- Front plate of a hand-operated disconnector drive; 800 a year, indoors.
- Datum: the blade shaft (0, 0); x right, z up.
- 20 mm shafts turn at (0, 0), (-23, 79) and (-23, -79). A spring loads the outer two with up to 770 N each at this plate.
- Four pillars with 10 mm ends join it to the rear plate, at x = -65.5 and 19.5, z = ±95.8. They stop the drive, with about 5.5 kN here.
- Posts with 7 mm ends: (49, 39), (54, -48), (-75, -7), (-67.5, -55), (-71, 34).
- M6 screws for handle guides: x = -51 and 5, z = ±122.
- A 6 mm probe slides at (-36.5, 98.2).
- Limit switches, each with an M4 screw and a peg: (-51, ±14); (22.6, -47.8) and (-4.9, -52.7).
- A cable loom runs along the upper left edge, at x = -155, and is tied to the plate at z = 63 and 118.
- The rear plate's M8 screws at (37, 153), (67, -122) and (-169, -74) must be reached from the front.
- Another mechanism begins at z = 196.

This plate is bearing, stop and mounting face at once, so the relative position of its holes matters more than its outline.

- **Material.** 5 mm mild steel. A stop presses on its pillar's hole with 5,500 / (10 × 5) = 110 MPa, about half of S235's yield. The stop's force is an estimate, still to be tested.
- **Bearings.** The shafts run directly in reamed 20 mm holes. The spring gives 770 / (20 × 5) = 8 MPa. When a crank strikes its stop, the shaft takes the counterforce, for a moment up to 5,500 / (20 × 5) = 55 MPa. S235 bears both, and a hand turns the shafts seldom, so bushes aren't needed.
- **Joints.** Pillars and posts are riveted in. The guides' screws find their threads in the plate itself, and need no nuts behind it.
- **Access.** A 15 mm hole lets a key through to the upper rear screw. The lower corners are cut back so that the other two are reached past the edge.
- **Outline.** Two ears on the right carry the posts there. The top edge ends at z = 178, below the other mechanism.

Laser cutting suits 800 a year. The fitting holes are finished in a jig, and zinc follows.

The model, in FreeCAD:

```python
"""Switch front plate."""

import math
import FreeCAD as App
import Part
from FreeCAD import Vector


def polar(radius, angle, about):
    return (about[0] + radius * math.cos(math.radians(angle)), about[1] + radius * math.sin(math.radians(angle)))


SIDES = (-1, 1)
FLOAT = 0.2
CLEAR = {4: 4.5, 5: 5.5, 6: 6.6, 8: 9, 10: 11, 12: 13}  # the hole that passes each screw
TIE_HOLE = 5
THROW = 24
PLATE = 5
SHAFT = 20
PILLAR_END = 10
POST_END = 7
FIXING = 14  # a limit switch's screw and peg, each side of its middle
KEY_HOLE, TIE_INSET = 15, 6  # the key reaches a rear screw through the front plate
BLADES, ISOLATOR, EARTHER = (85, 822), (62, 901), (62, 743)
HANDLE_SWING = 150
TOGGLE_AT = (HANDLE_SWING / 2 - 90, HANDLE_SWING / 2 + 90)
TOGGLE_W = 20
BUFFER_SLEEVE = 40
SWITCH_PILLARS = [polar((TOGGLE_W + BUFFER_SLEEVE) / 2, a + 65 * s, polar(THROW, a, spot))
                  for spot, start in zip((ISOLATOR, EARTHER), TOGGLE_AT) for a, s in ((start, 1), (start - HANDLE_SWING, -1))]
SWITCH_TIES = [(-70, 940, 180), (-70, 885, 180)]
SWITCH_FEET = [(122, 975), (152, 700)]
UPPER_WING = (134, 861)
LOWER_WING = (139, 774)
BOLT_POSTS = [(17.5, 767), (14, 856)]
GUIDE_SCREWS = [(s * 28, 43) for s in SIDES]
POSITION_SWITCH_AT = (180, 280)
POSITION_SWITCHES = [polar(51, a, BLADES) for a in POSITION_SWITCH_AT]
PROBE = polar(23.5, 125, ISOLATOR)
PROBE_D = 6
DETENT = (10, 815)
SWITCH_FRONT = [(-70, 1000, 5), (140, 1000, 5), (140, 885), (148, 875), (148, 845, 5), (128, 830), (128, 802), (151, 788, 5), (151, 762, 5), (118, 748),
                (118, 690, 4), (6, 690, 4), (6, 740), (-36, 782, 10), (-36, 840), (-70, 858, 6)]
SWITCH_HOLES = [(-58, 985), (-52, 966), (98, 990), (112, 961), (128, 955)]


def from_blades(spot):
    """The point of a spot (x, z) on the plate's front, measured from the blades' shaft."""
    return Vector(spot[0] - BLADES[0], 0, spot[1] - BLADES[1])


def poly(*corners):
    """An outline through corners (u, v), or (u, v, radius) where they are rounded."""
    points = [from_blades(c) for c in corners]
    bends = []
    for i, (corner, point) in enumerate(zip(corners, points)):
        if len(corner) > 2:
            radius = corner[2]
            before = (points[i - 1] - point).normalize()
            after = (points[(i + 1) % len(points)] - point).normalize()
            half = before.getAngle(after) / 2
            start = point + before * (radius / math.tan(half))
            middle = point + (before + after).normalize() * (radius / math.sin(half) - radius)
            end = point + after * (radius / math.tan(half))
            bends.append((start, middle, end))
        else:
            bends.append((point,))
    edges = []
    for i, bend in enumerate(bends):
        edges.append(Part.LineSegment(bends[i - 1][-1], bend[0]).toShape())
        if len(bend) > 1:
            edges.append(Part.Arc(*bend).toShape())
    return Part.Face(Part.Wire(edges))


def discs(diameter, *spots):
    return [Part.makeCylinder(diameter / 2, PLATE, from_blades(s), Vector(0, 1, 0)) for s in spots]


def fixings(spot, angle):
    """Screw and peg of a limit switch."""
    return [polar(FIXING, angle, spot), polar(-FIXING, angle, spot)]


def tie_holes(ties):
    return discs(TIE_HOLE, *[polar(-TIE_INSET, way, (x, z)) for x, z, way in ties])


def guide_screws(spot, side):
    return [(spot[0] + u, spot[1] + side * v) for u, v in GUIDE_SCREWS]


def switch_holes():
    return discs(SHAFT, BLADES, ISOLATOR, EARTHER) + discs(PILLAR_END, *SWITCH_PILLARS)


screws = [s for spot, a in zip(POSITION_SWITCHES, POSITION_SWITCH_AT) for s in fixings(spot, a + 90)]
holes = [(CLEAR[4], *screws), (KEY_HOLE, SWITCH_FEET[0]), (8, *SWITCH_HOLES), (POST_END, UPPER_WING, LOWER_WING, DETENT, *BOLT_POSTS),
         (6, *guide_screws(ISOLATOR, 1), *guide_screws(EARTHER, -1)), (PROBE_D + FLOAT, PROBE)]
plate = poly(*SWITCH_FRONT).extrude(Vector(0, PLATE, 0))
plate = plate.cut(switch_holes() + [disc for hole in holes for disc in discs(*hole)] + tie_holes(SWITCH_TIES))

result = plate
Part.show(result)
```
